Design the shaft that joins a flooded motor's rotor to the propeller of a rescue buoy. It runs in sea water, with sand, at up to 3,700 rpm.

Measured from the thrust face at z = 0, positive toward the motor:
- Two polymer bushes, z = 0 to 12 and 90 to 102; once pressed in, their bores are 11.96 mm. They need 0.08 to run on.
- A collar, bore 12, from 102.2 to 110.2, held by an M4 set screw at mid-length.
- The plate that carries the motor, a closed face at 111, which the shaft must not touch.
- A thrust washer, bore 10, from 0 to -2, which must lie flat.
- The rotor's hub, bore 10, from -2 to -18, with a 3 mm cross pin at -10.
- The propeller, bore 10, from -18 to -72, driven by a 3 mm cross pin at -20.
- Behind it 2.6 mm of washers and an M8 locknut, 9.2 high, tightened to 5 N m. The nut must clamp the whole stack.

Loads: 150 N of thrust, 1.95 N m. 1,000 a year.

Stainless 316 stands sea water without a coating that the bushes would wear off. The shaft is turned from bar, and its journal is ground to 11.88 mm, the 0.08 under the bushes' 11.96.

The step down to a 10 mm tail forms the thrust shoulder. A corner radius there would hold the washer off its seat, so a groove 0.4 mm deep takes its place. The tail ends at z = -68, 4 mm inside the propeller, so the nut bears on the hub and never on the shaft. The M8 end runs to -86, past the nut.

The rotor's pin passes a hole of 3.6 mm. With that play the nut can draw rotor, washer and propeller together. The propeller's pin is pressed into 3 mm. The locknut's insert drags on the thread, so the 5 N m must come on top of the torque that turns the nut before it seats. Tightening then gives about 5,000 / (0.2 x 8) = 3.1 kN, or 85 MPa in the thread. Set to 5 N m in all, a nut that drags with 1.5 N m would clamp with only 3,500 / (0.2 x 8) = 2.2 kN. A flat 0.5 mm deep takes the collar's set screw.

The part in FreeCAD (millimetres):

```python
"""Shaft. z = 0 is the shoulder that takes the thrust; the tail ends in an M8 thread."""

import math
import FreeCAD as App
import Part
from FreeCAD import Vector

PLATE_Z = 225  # upper face of the plate that carries the motor; this and PROP_Z are heights in the whole buoy, where the thrust face lies at 110
PLATE_T = 5
PILOT_H = 1
LEAD_IN = 0.5
CARRIER_Z = PLATE_Z - PLATE_T + PILOT_H
CARRIER_H = 109
RECESS_H = 11
BUSH_FLANGE_T = 2
SHAFT_D = 12
TAIL_D = 10
SLIP_FIT = 0.03
BUSH_FIT, RUN_FIT = 0.04, 0.08  # a bush's bore closes by all of its press; the running clearance is what is left then
JOURNAL_D = SHAFT_D - BUSH_FIT - RUN_FIT
COLLAR_H = 8
END_PLAY = 0.2
FLAT_DEPTH = 0.5
FLAT_L = 6
SHOULDER_Z = CARRIER_Z - CARRIER_H - BUSH_FLANGE_T
COLLAR_Z = CARRIER_Z - RECESS_H + BUSH_FLANGE_T + END_PLAY
JOURNAL_L = 110.5
TAIL_L = 68
STUD_L = 18
RELIEF_R, RELIEF_L, RELIEF_SLOPE = 0.4, 1.4, 25  # a groove as deep as the shoulder's radius lets the thrust washer lie flat on the shoulder
RELIEF_FLOOR = RELIEF_L - RELIEF_R / math.tan(math.radians(RELIEF_SLOPE))
PIN_D = 3
WASHER_T = 2
PIN_EASY = 3.6  # the rotor pin's way through the shaft lets the nut clamp propeller, hub and washer
PROP_Z = 92
DRIVE_PIN_DROP = 2
STEM_FLOOR = SHOULDER_Z - WASHER_T - PROP_Z
ROTOR_PIN_Z = PROP_Z + STEM_FLOOR / 2
SHAFT_PINS = [(ROTOR_PIN_Z - SHOULDER_Z, PIN_EASY), (PROP_Z - DRIVE_PIN_DROP - SHOULDER_Z, PIN_D)]
FLAT_Z = COLLAR_Z + COLLAR_H / 2 - SHOULDER_Z


def outline_of(corners):
    """A polygon of (x, z) or (x, z, corner radius)."""
    points = [Vector(c[0], 0, c[1]) for c in corners]
    edges = []
    last = points[0]
    for i, corner in enumerate(corners[1:], 1):
        p = points[i]
        if len(corner) == 2:
            edges.append(Part.LineSegment(last, p).toShape())
            last = p
            continue
        r = corner[2]
        u = (points[i - 1] - p).normalize()
        v = (points[(i + 1) % len(points)] - p).normalize()
        half = u.getAngle(v) / 2
        start, end = p + u * (r / math.tan(half)), p + v * (r / math.tan(half))
        middle = p + (u + v).normalize() * (r / math.sin(half) - r)
        edges.append(Part.LineSegment(last, start).toShape())
        edges.append(Part.Arc(start, middle, end).toShape())
        last = end
    edges.append(Part.LineSegment(last, points[0]).toShape())
    return Part.Face(Part.Wire(edges))


def turned(profile):
    """The solid that a profile of (radius, z) gives about the z axis."""
    return outline_of(profile).revolve(Vector(0, 0, 0), Vector(0, 0, 1), 360)


c, journal, tail, tip = LEAD_IN, JOURNAL_D / 2, (TAIL_D - SLIP_FIT) / 2, -TAIL_L - STUD_L
shaft = turned([(0, tip), (4 - 2 * c, tip), (4, tip + 2 * c), (4, -TAIL_L), (tail - c, -TAIL_L), (tail, c - TAIL_L),
                (tail, -RELIEF_L), (tail - RELIEF_R, -RELIEF_FLOOR, RELIEF_R), (tail - RELIEF_R, 0, RELIEF_R), (journal, 0),
                (journal, JOURNAL_L - c), (journal - c, JOURNAL_L), (0, JOURNAL_L)])
for z, d in SHAFT_PINS:
    shaft = shaft.cut(Part.makeCylinder(d / 2, SHAFT_D, Vector(-SHAFT_D / 2, 0, z), Vector(1, 0, 0)))
shaft = shaft.cut(Part.makeBox(2, SHAFT_D, FLAT_L, Vector(journal - FLAT_DEPTH, -SHAFT_D / 2, FLAT_Z - FLAT_L / 2)))

result = shaft
Part.show(result)
```
